The head of a desk telephone tilts between the two cheeks of a brass ball, and this part is its pivot.

Measured from the middle of the slot between the cheeks:
- the slot is 4.2 mm wide;
- the near cheek ends in a flat 10.7 mm out, 10.9 mm across, and is bored 5.1 mm;
- the far cheek is tapped M4 right through, to the ball's surface 12 mm out.

The head's tongue, also bored 5.1 mm, fills the slot together with a wave washer that sets the friction. Tightening the pivot must not squeeze the cheeks or alter that friction. If someone leans on the head at its stop, the tongue loads the pivot sideways with up to 1.4 kN. It is fitted and removed with a screwdriver, and its end must not stand out of the ball. 800 are needed a year.

If the head clamped the near cheek, tightening would close the slot. So the 5 mm shank is 12.9 mm long and its shoulder seats on the far cheek's inner face, 2.1 mm past the middle. The head then stops 0.1 mm clear of the near flat and clamps nothing.

Past the shoulder come a relief, 3.1 mm in diameter and 1.2 mm long, and an M4 thread. The screw is 21 mm long under the head, so it ends 10.2 mm out, inside the ball's 12 mm. The relief is the weakest section: if the cheeks share 1.4 kN evenly, it sees 700 / 7.5 = 93 MPa of shear, with some bending on top. That calls for steel rather than brass, and for a test at full load.

It is turned from free-cutting steel and blackened. The domed head, 11 mm across, just covers the flat, and has a slot 1 mm wide and 1.8 mm deep.

The model, in OpenSCAD:

```openscad
// Tilt screw, along its axis from the underside of its head, head up; the middle of the ball's slot lies at z = -10.8.

$fn = 96;
eps = 0.01;

cheek_x = 10.7;
slot_w = 4.2;
tilt_head_h = 3.5;
tilt_slot = [1, 1.8];  // width, depth
tilt_d = 5;
tilt_l = 21;
tilt_thread = 4;
tilt_relief = [3.1, 1.2];  // diameter, length
tilt_shank = cheek_x + slot_w / 2 + 0.1;  // its shoulder seats on the far cheek, so that tightening doesn't bend the ball
rim_x = 5.5;
rim_z = 0.8;
tilt_profile = [
    [tilt_thread / 2 - 0.5, -tilt_l],
    [tilt_thread / 2, 0.5 - tilt_l],
    [tilt_thread / 2, -tilt_shank - tilt_relief[1]],
    [tilt_relief[0] / 2, -tilt_shank - tilt_relief[1]],
    [tilt_relief[0] / 2, -tilt_shank],
    [tilt_d / 2, -tilt_shank],
    [tilt_d / 2, 0],
    [rim_x, 0],
    [rim_x, rim_z]
];

// the domed top of the head, an arc of radius 7
dome_r = 7;
dome_steps = 24;
rise = tilt_head_h - rim_z;
chord = norm([rim_x, rise]);
apothem = sqrt(pow(dome_r, 2) - pow(chord / 2, 2));
dome_centre = [
    rim_x / 2 - apothem * rise / chord,
    (rim_z + tilt_head_h) / 2 - apothem * rim_x / chord
];
rim_angle = atan2(rim_z - dome_centre[1], rim_x - dome_centre[0]);
top_angle = atan2(tilt_head_h - dome_centre[1], -dome_centre[0]);
dome = [
    for (i = [1 : dome_steps - 1])
        let (a = rim_angle + (top_angle - rim_angle) * i / dome_steps)
            dome_centre + dome_r * [cos(a), sin(a)]
];

module screw() {
    rotate_extrude()
        polygon(concat([[0, -tilt_l]], tilt_profile, dome, [[0, tilt_head_h]]));
}

module slot() {
    translate([-6, -tilt_slot[0] / 2, tilt_head_h - tilt_slot[1]])
        cube([12, tilt_slot[0], tilt_slot[1] + eps]);
}

difference() {
    screw();
    slot();
}
```
